Positions are from the wrist pivot, along the arm.

- It carries a palletizing robot's wrist and load, and encloses the wrist's drive shafts.
- Wrist end: a joint face at 240 mm with eight M8 screws on a 120 circle and two 8 mm dowels.
- Elbow end: a housing's face at 1,510 mm with sixteen M10 threads on a 210 circle and two 8 mm dowels.
- Inside: the shafts' centre bearing at 863 mm, in a rubber cushion 85 mm across.
- Outside: three cable clips and a hose bracket, on M6 screws.
- Load: 5.85 kN across at the wrist pivot, at the drive's peak. An overrun can bring 42 kN m at the elbow, 1,590 mm from the pivot; damage is then accepted.
- Every kilogram loads two drives. The mill travels 1,300 mm.
- 400 a year.

A hollow casting gives tube, flanges and bosses in one piece, and 400 a year pay for a sand pattern and its core. A356, treated to T6 by the foundry, weighs well under half of iron.

The tube is 128 to 130 mm across with a wall of about 9 mm. Its weakest section lies 1,190 mm from the wrist: 5.85 kN × 1.19 m / 96,900 mm³ = 72 MPa. An overrun can bring 42 kN m × 1,190 / 1,590 = 31.4 kN m there, or 324 MPa. That is above the alloy's yield of about 200 MPa and its tensile strength of about 250 MPa, so the arm can break and drop its load. Nobody may be within its reach while it runs, and after an overrun the arm is replaced.

The elbow flange is 240 mm wide and 20 mm thick, and its back is milled for the screws' washers. At 1,270 mm the casting fits the mill, where both ends are finished in one holding, so that the faces stay parallel to each other.

The centre bearing's seat stays as cast, at 82 mm, because the cushion takes up its tolerance. A hollow saddle carries the hose bracket.

CAD program (build123d, mm):

```python
"""Forearm."""

from typing import NamedTuple
from build123d import *

X, Y, Z = Vector(1, 0, 0), Vector(0, 1, 0), Vector(0, 0, 1)
PITCH = {3: 0.5, 4: 0.7, 5: 0.8, 6: 1, 8: 1.25, 10: 1.5, 12: 1.75, 16: 2, 20: 2.5}
CLEARANCE = {3: 3.4, 4: 4.5, 5: 5.5, 6: 6.6, 8: 9, 10: 11, 12: 13.5, 16: 17.5, 20: 22}
HEAD = {3: 5.5, 4: 7, 5: 8.5, 6: 10, 8: 13, 10: 16, 12: 18, 16: 24, 20: 30}  # ISO 4762


class Holes(NamedTuple):
    """Like holes. Each place is a mouth, with z out of the metal."""
    places: list
    d: float
    depth: float
    kind: str = "drill"  # drill, tap or ream
    blind: bool = False
    sink: tuple = ()  # counterbore: diameter, depth


def at(point, z=Z, x=None):
    return Location(Plane(point, x_dir=x or (Y if abs(z.X) > 0.5 else X), z_dir=z))


def ring(place, circle, count, start=0):
    return [place * Rot(0, 0, start + 360 * k / count) * Pos(circle / 2, 0, 0) for k in range(count)]


def bolt_ring(place, bolts):
    return ring(place, bolts[0], bolts[1], 180 / bolts[1])


def tapped(places, m, depth, blind=True):
    return Holes(places, m, depth, "tap", blind)


def cleared(places, m, depth, sink=0):
    return Holes(places, CLEARANCE[m], depth, sink=(HEAD[m] + 2, sink) if sink else ())


def reamed(places, d, depth, blind=True):
    return Holes(places, d, depth, "ream", blind)


FLIP = Rot(180, 0, 0)
FOREARM_LENGTH = 1590
ROOT_FACE = -80
ROOT_FLANGE = 240
ROOT_BOLTS = (210, 16, 10)
FOREARM_TIP = 240
FOREARM_ROOT = FOREARM_LENGTH + ROOT_FACE
TIP_FLANGE, TIP_BOLTS, ROOT_THICKNESS = 144, (120, 8, 8), 20
FOREARM_OUTSIDE = [(272, 72), (296, 64), (1190, 65), (1330, 72)]
ROOT_BACK, ROOT_NECK, ROOT_ROUND, ROOT_CHAMFER = FOREARM_ROOT - ROOT_THICKNESS, 89, 6, 2  # the flange's back is milled for the washers, between a round and a cast chamfer
MID_SPAN, MID_BORE = 863, 82  # the cast seat of the shafts' centre bearing
FOREARM_INSIDE = [(FOREARM_TIP - 10, 44), (276, 44), (320, 55), (MID_SPAN - 42, 55), (MID_SPAN - 18, MID_BORE / 2), (MID_SPAN + 18, MID_BORE / 2), (MID_SPAN + 42, 56),
                  (1190, 56), (1330, 63), (1470, 76), (FOREARM_ROOT + 10, 76)]
SADDLE, SADDLE_WIDTH, SADDLE_TOP = [(250, 30), (250, 98), (385, 98), (560, 56), (560, 30)], 84, 100
SADDLE_HOLLOW = [(270, 0), (270, 79), (410, 79), (520, 48), (520, 0)]
FOREARM_PADS, FOREARM_CLIPS, PAD_FACE = (1010, 1190), (560, 900, 1240), 72
SADDLE_PAD, BRACKET_SCREWS = (307, 98, 64), [(280, -18), (335, -18)]
TIP, BUTT = at((FOREARM_TIP, 0, 0), -X), at((FOREARM_ROOT, 0, 0), X)
FOREARM_HOLES = dict(
    root=cleared(bolt_ring(BUTT, ROOT_BOLTS), 10, ROOT_THICKNESS),
    root_dowels=reamed(ring(BUTT, ROOT_BOLTS[0], 2, 90), 8, 11),
    tip=tapped(bolt_ring(TIP, TIP_BOLTS), 8, 21),
    tip_dowels=reamed(ring(TIP, TIP_BOLTS[0], 2, 90), 8, 11),
    saddle=tapped([at((x, SADDLE_TOP, z), Y) for x, z in BRACKET_SCREWS], 6, 14),
    clips=tapped([Pos(x, 0, -PAD_FACE - 10) * FLIP for x in FOREARM_CLIPS], 6, 13))


def spun(points, blend=0):
    """A solid of revolution about z from (radius, z) points; blend rounds the gentle kinks of its outline."""
    with BuildPart(mode=Mode.PRIVATE) as solid:
        with BuildSketch(Plane.XZ) as outline:
            Polygon(*points, align=None)
            if blend:
                turn = lambda a, b, c: (Vector(b) - Vector(a)).get_angle(Vector(c) - Vector(b))
                kinks = [Vector(b) for a, b, c in zip(points, points[1:], points[2:]) if 1 < turn(a, b, c) < 60]
                fillet([v for v in outline.vertices() if any((Vector(v) - k).length < 0.01 for k in kinks)], blend)
        revolve(axis=Axis.Z)
    return solid.part


def spindle(outline, blend=0):
    """A solid of revolution about x from (along, radius) points."""
    return at((0, 0, 0), X, -Y) * spun([(0, outline[0][0]), *[(r, x) for x, r in outline], (0, outline[-1][0])], blend)


def boss(place, d, depth, stock=0):
    """A drafted boss whose face lies at place."""
    return place * Solid.make_cone(d / 2 + 0.05 * depth, d / 2 - 0.05 * stock, depth + stock, Plane.XY.offset(-depth))


def drilled_depth(holes):
    """How deep the drill's full diameter goes."""
    return holes.depth + holes.blind * {"drill": 0, "ream": 2, "tap": 2.5 * PITCH.get(holes.d, 0)}[holes.kind]


def each(table):
    return list(table.values()) if isinstance(table, dict) else table if isinstance(table, list) else [table]


def drill(*tables):
    """Cuts holes into the piece being built. Threads stand at their major diameter."""
    cutters = []
    for holes in (h for table in tables for h in each(table)):
        r = holes.d / 2
        points = [(0, 1), (holes.sink[0] / 2, 1), (holes.sink[0] / 2, -holes.sink[1]), (r, -holes.sink[1])] if holes.sink else [(0, 0.2), (r, 0.2)]
        if holes.blind:
            core, floor = (r - PITCH[holes.d] / 2 if holes.kind == "tap" else r - 0.04), drilled_depth(holes)
            points += [(r, -holes.depth), (core, -holes.depth), (core, -floor), (0, -floor - 0.6 * core)]
        else:
            points += [(r, -holes.depth - 0.2), (0, -holes.depth - 0.2)]
        cutter = spun(points)
        cutters += [place * cutter for place in holes.places]
    add(cutters, mode=Mode.SUBTRACT)


def forearm_outside(stock=0):
    with BuildPart() as forearm:
        back = ROOT_BACK - stock
        add(spindle([(FOREARM_TIP - stock, TIP_FLANGE / 2), *FOREARM_OUTSIDE, (back, ROOT_NECK), (back, ROOT_FLANGE / 2), (FOREARM_ROOT + stock, ROOT_FLANGE / 2)], 4))
        circles = lambda: forearm.edges().filter_by_position(Axis.X, back - 0.1, back + 0.1).filter_by(GeomType.CIRCLE).sort_by(SortBy.RADIUS)
        fillet(circles()[0], ROOT_ROUND)
        chamfer(circles()[-1], ROOT_CHAMFER + stock)
        with BuildPart() as saddle:
            with BuildSketch():
                Polygon(*SADDLE, align=None)
            extrude(amount=SADDLE_WIDTH / 2, both=True)
            draft([f for f in saddle.faces() if abs(f.normal_at().Y) < 0.1], Plane((0, SADDLE_TOP, 0), z_dir=Y), 4)
            fillet([e for e in saddle.edges() if e.center().Y > SADDLE[0][1] + 20], 8)
        with BuildSketch(Plane((SADDLE_PAD[0], SADDLE_TOP + stock, 0), x_dir=X, z_dir=-Y)):
            RectangleRounded(*SADDLE_PAD[1:], 6)
        extrude(amount=8 + stock, taper=-3)
        add([boss(at((x, PAD_FACE, 0), Y), 44, 20) for x in FOREARM_PADS])
        add([boss(place, 26, 25, stock) for place in FOREARM_HOLES["clips"].places])
    return forearm.part


def forearm_room():
    with BuildPart() as room:
        with BuildSketch():
            Polygon(*SADDLE_HOLLOW, align=None)
        extrude(amount=SADDLE_WIDTH / 2 - 10, both=True)
        fillet(room.edges(), 6)
        add(spindle(FOREARM_INSIDE, 30))
    return room.part


with BuildPart() as forearm:
    add(forearm_outside())
    add(forearm_room(), mode=Mode.SUBTRACT)
    drill(FOREARM_HOLES)

result = forearm.part
```
